Design the fixed axle on which the front wheel of a small rubber track turns. It sits between two fork legs whose inner faces are 67 mm apart, and an M10 bolt through an 11 mm hole in each leg holds it, reaching 20 mm into its end. From the middle of the axle, the wheel's hub has bearing shoulders at 9 mm on each side. A 6004 bearing (20 x 42 x 12) lies outside each shoulder, and 2 mm beyond it starts a 9 mm wide cassette seal for a 20 mm shaft. The belt can press 8.4 kN on the wheel, and skid turns push it sideways. It all runs in silt under water. Make 120 a year.

The outer rings turn with the wheel, so they sit tight in the hub, and the inner rings may slide on the axle. The seats are therefore 19.99 mm, and the bearings go on without a press.

A 24 mm collar in the middle and a circlip outside each bearing take the side load. The collar stops 0.15 mm short of each inner ring, so the bearings aren't squeezed against each other.

I turn it from C45, 66.96 mm long, with M10 threads 23 mm deep in both ends. Each bearing puts 4.2 kN at 18.5 mm from its leg: 78 N m. The 20 mm section with its 10 mm thread has a modulus of 736 mm³, which gives 106 MPa. That is safe in plain C45, so it needs no hardening, only zinc plating. 8 µm of zinc add 0.016 mm to a diameter, so I turn the seats to 19.974 mm, and they reach their 19.99 mm when plated.

CAD program (build123d, mm):

```python
"""Idler axle."""

from collections import namedtuple
from build123d import *

RING_SLIDE = 0.01  # play of the ring that stands still under its load (g6, H7): no ball bearing is tight on both rings
SLIP = 0.04  # play between the fork legs, taken off the axle's length
PITCHES = {3: 0.5, 5: 0.8, 6: 1, 8: 1.25, 10: 1.5, 12: 1.75, 16: 2}
HUB_W = 64
HUB_SEAT = 23
AXLE_FLOAT = 0.15  # between an axle's collar and each inner ring
FORK_GAP = 67
Ball = namedtuple("Ball", "bore outside width ring")
B6004 = Ball(20, 42, 12, 27)
Clip = namedtuple("Clip", "t groove back")  # DIN 471
CLIP_20 = Clip(1.2, 19, 2.6)


def outline(*corners):
    """A flat outline through corners (x, y) or (x, y, radius)."""
    with BuildSketch() as flat:
        with BuildLine():
            Polyline(*[c[:2] for c in corners], close=True)
        make_face()
        for x, y, radius in (c for c in corners if len(c) > 2):
            fillet(flat.vertices().sort_by_distance((x, y, 0))[0], radius)
    face = flat.sketch.face()
    return Sketch([face if face.normal_at().Z > 0 else -face])


def turned(*rows):
    """Half the section of a round piece, through rows (diameter, z) or (diameter, z, chamfer)."""
    corners, points = [Vector(r[0] / 2, r[1]) for r in rows], []
    for k, (row, corner) in enumerate(zip(rows, corners)):
        beside = (corners[k - 1], corners[(k + 1) % len(rows)])
        points += [corner + (other - corner).normalized() * row[2] for other in beside] if len(row) > 2 else [corner]
    return Plane.XZ * outline(*[(p.X, p.Y) for p in points])


def tap_drill(d):
    return {8: 6.8, 12: 10.2}.get(d, d - PITCHES[d])


def tapped(d, depth):
    """A blind metric thread, down from z = 0, drilled two pitches deeper."""
    core, deep = tap_drill(d), depth + 2 * PITCHES[d]
    with BuildPart() as hole:
        revolve(turned((0, 0), (d, 0), (d, -depth), (core, -depth), (core, -deep), (0, -deep - 0.3 * core)), Axis.Z)
    return hole.part


def facing(origin, z_dir, x_dir=None):
    return Location(Plane(origin=origin, x_dir=x_dir, z_dir=z_dir))


length = FORK_GAP - SLIP

end, shoulder, seat = length / 2, HUB_W / 2 - HUB_SEAT, B6004.bore - RING_SLIDE
near, far = (shoulder + B6004.width + w for w in (0.05, CLIP_20.t + 0.15))
half = [(24, shoulder - AXLE_FLOAT), (seat, shoulder - AXLE_FLOAT), (seat, near), (CLIP_20.groove, near), (CLIP_20.groove, far), (seat, far), (seat, end, 1), (0, end)]
with BuildPart() as shaft:
    revolve(turned(*[(d, -z, *c) for d, z, *c in half[::-1]], *half), Axis.Z)
    with Locations((0, 0, end), facing((0, 0, -end), (0, 0, -1))):
        add(tapped(10, 23), mode=Mode.SUBTRACT)

result = shaft.part
```
